When a shredder's hooks pull scrap down, the rotors are pushed up. This part closes the end wall over two bearing housings and holds them down. It comes off by crane, on two M24 eye bolts, whenever a rotor is changed.

From the joint at shaft height and the middle of the width:
- housings at x = ±175, spigots 259.9 across and 50 long with a 1.5 root radius; flanges 22 thick outside, each with eight M16 x 50 on a 295 circle, first at 22.5°
- lower half, with M20 threads 42 deep at x = 0 and ±350
- side walls, with seats 966 apart and 50 wide, and M16 clearance holes 50, 140 and 230 up
- hopper flange, lying flat 285 up, with M12 bolts at x = ±200 reaching 18 down.

In the worst jam each housing pushes up with up to 102 kN, both at once. The site is dusty and wet. Plan for 80 a year.

The upward push sets the design. Each housing stands midway between two tie screws, so the middle screw takes half of both loads, 102 kN. On an M20's 245 mm² that is 416 MPa, and class 8.8 yields at 660.

Over each bore 155 mm of the 50 mm plate remains. Taken as a beam between screws 350 apart, it sees 102,000 x 350 / 4 / (50 x 155² / 6), about 45 MPa, which S355 carries easily.

The tie screws run down through the full height. Their 264 mm of grip lets them stretch and keep their tension under shocks. Counterbores 33 across and 21 deep sink the 20 mm heads, so the hopper flange lies flat.

The plate is flame-cut, stress-relieved and milled all over, and its half bores of 260 are cut while it is screwed to the lower half, so that they come out round. A 264 x 2 recess clears the spigot's root radius. At about 83 kg it can't be lifted by hand, hence two M24 threads on top, 800 apart.

The model, in FreeCAD:

```python
"""Bearing bridge. Holds both housings down in the bearing plate."""

import math
import FreeCAD as App
import Part
from FreeCAD import Vector

SIDES = (-1, 1)
HEAD_H = 570
CHAMBER_W = 960
END_PLATE_T = 50
WALL_SEAT = 3
END_PLATE_W = CHAMBER_W + 2 * WALL_SEAT
END_BOLTS_Z = (-230, -140, -50, 50, 140, 230)
HOPPER_BOLTS_X = (-200, 200)
LIFTING_X = (-400, 400)  # threads for eye bolts
TIE_SCREWS_X = (-350, 0, 350)
TIE_SCREW_SINK = (33, 21)
SHAFT_X = 175
HOUSING_D = 260
HOUSING_PCD = 295
BORE_LEAD_IN = HOUSING_D + 4, 2  # diameter, depth
PITCH = {4: 0.7, 5: 0.8, 6: 1, 8: 1.25, 10: 1.5, 12: 1.75, 16: 2, 20: 2.5, 24: 3}
CLEAR = {4: 4.5, 5: 5.5, 6: 6.6, 8: 9, 10: 11, 12: 13.5, 16: 17.5, 20: 22}

# drilling directions
DOWN = Vector(0, -1, 0)
INTO_FACE = Vector(0, 0, -1)


def polar(r, angle):
    return r * math.cos(math.radians(angle)), r * math.sin(math.radians(angle))


def circle_of(pcd, count, start=0):
    return [polar(pcd / 2, start + 360 * k / count) for k in range(count)]


HOUSING_BOLTS = circle_of(HOUSING_PCD, 8, 22.5)


def drill(shape, d, depth, at, direction):
    """Holes from the given points on the surface, along the direction."""
    for point in at:
        shape = shape.cut(Part.makeCylinder(d / 2, depth, point, direction))
    return shape


def tap(shape, d, depth, at, direction):
    """Blind threads, with the core hole three pitches deeper."""
    shape = drill(shape, d, depth, at, direction)
    return drill(shape, d - PITCH[d], depth + 3 * PITCH[d], at, direction)


SHAFT_HOLES = [Vector(s * SHAFT_X, 0, END_PLATE_T / 2) for s in SIDES]
PLATE_EDGES = [(s * END_PLATE_W / 2, Vector(-s, 0, 0)) for s in SIDES]
TIE_SCREWS = [Vector(x, HEAD_H / 2, 0) for x in TIE_SCREWS_X]
EDGE_THREADS = {s: [(16, 36, [Vector(x, z, 0) for z in END_BOLTS_Z if s * z > 0], inward) for x, inward in PLATE_EDGES] for s in SIDES}
FACE_THREADS = {s: [(16, 32, [p + Vector(u, v, 0) for p in SHAFT_HOLES for u, v in HOUSING_BOLTS if s * v > 0], INTO_FACE)] for s in SIDES}
BEARING_BRIDGE_THREADS = EDGE_THREADS[1] + FACE_THREADS[1]
BEARING_BRIDGE_THREADS += [
    (12, 24, [Vector(x, HEAD_H / 2, 0) for x in HOPPER_BOLTS_X], DOWN),
    (24, 40, [Vector(x, HEAD_H / 2, 0) for x in LIFTING_X], DOWN),
]


def end_plate(bore, threads, side):
    """The half of an end wall over the shafts (side 1) or under them (-1)."""
    corner = Vector(-END_PLATE_W / 2, min(0, side * HEAD_H / 2), -END_PLATE_T / 2)
    wall = Part.makeBox(END_PLATE_W, HEAD_H / 2, END_PLATE_T, corner)
    wall = drill(wall, bore, END_PLATE_T, SHAFT_HOLES, INTO_FACE)
    for row in threads:
        wall = tap(wall, *row)
    return wall


bridge = end_plate(HOUSING_D, BEARING_BRIDGE_THREADS, 1)
bridge = drill(bridge, *BORE_LEAD_IN, SHAFT_HOLES, INTO_FACE)
bridge = drill(bridge, CLEAR[20], HEAD_H / 2, TIE_SCREWS, DOWN)
bridge = drill(bridge, *TIE_SCREW_SINK, TIE_SCREWS, DOWN)

result = bridge
Part.show(result)
```
